Bare steel would cut the enamel of a fan motor's winding. One insulator goes on each end of the steel core, which makes 400,000 a year. Heights count from the core's end face, radii from its axis.

- Core, 10 mm high: a ring out to 6.8 mm radius, four teeth 4 mm wide, shoes starting at 11 mm, slot openings 2 mm wide, slot corners rounded to 0.25 mm. Pegs on the teeth, 1 mm wide and 0.25 mm high, stand at 6.7 mm.
- Magnet turning outside: 13 mm radius.
- Bearing tube through the middle: 11 mm diameter.
- Coils of 0.5 mm wire, 24 turns a tooth, wound tight in place.
- Circuit board with an 11.4 mm bore: underside at 4.4 mm, to be carried here.
- Three terminal pins, 1 mm thick with a 1.1 mm knurl, at 11.4 mm radius and 0°, 90° and 180°; they are soldered later.
- V-0.

PA6 V0 flows into thin walls and stands brief soldering heat at the pins. The piece is moulded in a two-plate tool, parted where it lies on the core.

Liners, about 0.7 mm thick, reach 4.8 mm into the slots. Two insulators therefore leave 0.4 mm free at the middle of a 10 mm core and never meet before they seat. The liners' outer corners are rounded to 0.3 mm: sharp ones would cut up to 0.1 mm into the steel where the slot's corners are rounded, and the liners wouldn't slide in freely.

A cheek of 0.8 mm covers the teeth, with small pockets over the pegs. Lips 3.5 mm high keep the turns from sliding outward; at 12.1 mm radius they clear the magnet by 0.9 mm. The pin posts clear it by 0.45 mm.

The inner collar stands 4.4 mm high, which sets the board's height, and clears the tube by 0.1 mm. Three posts, 2.3 mm across, have 1 mm holes 2.6 mm deep, so the knurled pins press in and hold before soldering.

CAD program (FreeCAD, mm):

```python
"""Insulator."""

import FreeCAD as App
import Part
from FreeCAD import Vector
from math import cos, radians, sin, tan

DRAFT = 0.6
POLES = 4
YOKE_R = 6.8
SHOE_R = 11
TOOTH = 4
SLOT_MOUTH = 2
PEG_R = 6.7
PEG_D = 1
PEG_H = 0.25
LINER, LINER_H, CHEEK, LIP_H, LIP_W, LIP_R = 0.75, 4.8, 0.8, 3.5, 10, 12.1
LINER_CORNER = 0.3  # clears the core's slot corners, which are rounded to 0.25
COLLAR_R, COLLAR_H = 5.6, 4.4
PIN_D = 1
PIN_R = 11.4
PIN_SUNK = 2.6
POST_D = 2.3
PIN_ANGLES = (90, 0, 180)  # the winding's ends, and a pin that steadies the board by its leads and lets it on at one angle only


def polar(r, angle, z=0):
    return Vector(r * cos(radians(angle)), r * sin(radians(angle)), z)


def turned(*profile):
    """A solid of revolution about z from (radius, height) corners."""
    points = [Vector(r, 0, z) for r, z in profile]
    face = Part.Face(Part.makePolygon(points + points[:1]))
    return face.revolve(Vector(0, 0, 0), Vector(0, 0, 1), 360)


def bar(start, length, width, height, spread):
    """A bar along x from z = 0 to height, where each side stands out by spread."""
    a, b = width / 2, width / 2 + spread
    points = [Vector(start, y, z) for y, z in [(-a, 0), (a, 0), (b, height), (-b, height)]]
    return Part.Face(Part.makePolygon(points + points[:1])).extrude(Vector(length, 0, 0))


def slots(inset, height, spread=0):
    """The four winding slots, less a lining of that thickness, which grows by spread towards height."""
    end = inset + spread
    body = turned(
        (YOKE_R + inset, 0), (SHOE_R - inset, 0), (SHOE_R - end, height), (YOKE_R + end, height)
    )
    tooth = bar(0, 2 * SHOE_R, TOOTH + 2 * inset, height, spread)
    for i in range(POLES):
        body = body.cut(tooth.rotated(Vector(0, 0, 0), Vector(0, 0, 1), i * 360 / POLES))
    return body


def cut_slot_mouths(body, height, spread=0):
    mouth = bar(SHOE_R - 2, 4, SLOT_MOUTH, height, spread)
    for i in range(POLES):
        body = body.cut(mouth.rotated(Vector(0, 0, 0), Vector(0, 0, 1), (i + 0.5) * 360 / POLES))
    return body


cheek = Part.makeCylinder(LIP_R, CHEEK).cut(Part.makeCylinder(COLLAR_R, CHEEK))
cheek = cut_slot_mouths(cheek.cut(slots(LINER, CHEEK)), CHEEK)

# slot liners
taper = LINER_H * tan(radians(DRAFT))
liners = slots(0.03, -LINER_H, taper)
liners = liners.makeFillet(LINER_CORNER, [e for e in liners.Edges if e.BoundBox.ZLength > LINER_H / 2])
liners = liners.cut(slots(LINER, -LINER_H, -taper))
liners = cut_slot_mouths(liners, -LINER_H, taper)

# lips that keep the coils
cross = Part.makeBox(3 * SHOE_R, LIP_W, LIP_H, Vector(-1.5 * SHOE_R, -LIP_W / 2, 0)).fuse(
    Part.makeBox(LIP_W, 3 * SHOE_R, LIP_H, Vector(-LIP_W / 2, -1.5 * SHOE_R, 0))
)
lips = (
    Part.makeCylinder(LIP_R, LIP_H - CHEEK, Vector(0, 0, CHEEK))
    .cut(Part.makeCylinder(SHOE_R - LINER, LIP_H - CHEEK, Vector(0, 0, CHEEK)))
    .common(cross)
)

collar = turned(
    (COLLAR_R, CHEEK),
    (YOKE_R + LINER, CHEEK),
    (YOKE_R + LINER - 0.1, COLLAR_H),
    (COLLAR_R + 0.1, COLLAR_H),
)

insulator = cheek.fuse(liners).fuse(lips).fuse(collar).removeSplitter()

# turned so that the seam of each post lies inside its lip
post = Part.makeCone(POST_D / 2, POST_D / 2 - 0.04, LIP_H)
post = post.rotated(Vector(0, 0, 0), Vector(0, 0, 1), -90)
for angle in PIN_ANGLES:
    insulator = insulator.fuse(post.translated(polar(PIN_R, angle)))

for angle in PIN_ANGLES:
    insulator = insulator.cut(
        Part.makeCylinder(PIN_D / 2, PIN_SUNK, polar(PIN_R, angle, LIP_H - PIN_SUNK))
    )

# room for the top sheet's pegs
for i in range(POLES):
    insulator = insulator.cut(
        Part.makeCylinder(PEG_D / 2 + 0.1, PEG_H + 0.1, polar(PEG_R, i * 360 / POLES))
    )

result = insulator.removeSplitter()
Part.show(result)
```
